- Power button on top of a toy drone; it passes a finger's push to a switch deep inside.
- Datum: the button's axis, with z = 0 at the seat of the trim ring round it.
- Trim ring: bore ø10.4, underside at z −1, top at z 2.4.
- Switch: plunger top at z −10.6, stroke 0.15, force 1.6 N.
- A guide plate with a ø2.6 hole lies between z −3.9 and −2.8.
- The button must not fall out, rattle down onto the switch with force, or hold the switch pressed when the shells close at the edge of tolerance.
- 100,000 a year, pressed with bare or gloved fingers.

The switch lies more than 10 mm below the surface, so the button is a shallow cap with a long stem, moulded in ABS in one piece.

The stem is 2 mm across at its foot and thickens slightly upward for release. It passes the guide plate with about 0.2 mm all round, which keeps the foot over the plunger. The cap is 10.2 mm across in the 10.4 mm ring. Its top stands 0.2 mm above the ring and is dished by 0.3 mm, so a finger finds it.

A flange 12.2 mm across is too wide for the ring and keeps the button in. Its upper face lies 0.35 mm below the ring: that play takes up the stack of shell, board and switch, so the ring never presses the switch. Under the full stroke the flange still clears the guide plate by 0.3 mm. The cap is hollow, with walls of about 1 mm, to avoid a sink mark on top. For the same reason the stem is a cross of two ribs, 0.7 mm thick at the top and 0.5 mm at the foot. A solid stem would have a root 2.3 mm thick under a top of 1.1 mm, where about 0.7 mm is the most that leaves no clear mark, and the middle of the dish would sink. Where the ribs cross, the root still measures 1.0 mm from corner to corner, so a faint dip may remain at the centre of the dish.

CAD program (build123d, mm):

```python
"""Button. It stands on the switch, and its flange clears the ring."""

from build123d import *

BUTTON_D = 10.2
RING_SEAT_Z = 41.9
BUTTON_LIFT = 0.35
BOARD = (38, 58, 0.8)
BOARD_Z = 28
BOARD_TOP = BOARD_Z + BOARD[2]
SWITCH_H = 2.5


def turned(profile):
    """A solid of revolution about z through (radius, z) points."""
    return Solid.revolve(Face(Wire.make_polygon([(r, 0, z) for r, z in profile])), 360, Axis.Z)


foot, r, flange = BOARD_TOP + SWITCH_H - RING_SEAT_Z, BUTTON_D / 2, -1 - BUTTON_LIFT
with BuildPart() as stem:  # a cross of two ribs, whose thin root spares the top a sink mark
    for plane in (Plane.XZ, Plane.YZ):
        with BuildSketch(plane):
            Polygon((-0.25, foot), (0.25, foot), (0.35, 1.2), (-0.35, 1.2), align=None)
        extrude(amount=2, both=True)
    add(turned([(0, foot), (1, foot), (1.15, 1.2), (0, 1.2)]), mode=Mode.INTERSECT)
with BuildPart() as button:
    add(turned([(0, 1.2), (r - 1.1, 1.2), (r - 1, flange - 1), (r + 1, flange - 1), (r + 1, flange), (r, flange), (r - 0.06, 2.2), (r - 0.4, 2.6), (r - 1.2, 2.6), (r - 1.6, 2.3), (0, 2.3)]))
    add(stem.part)

result = button.part
```
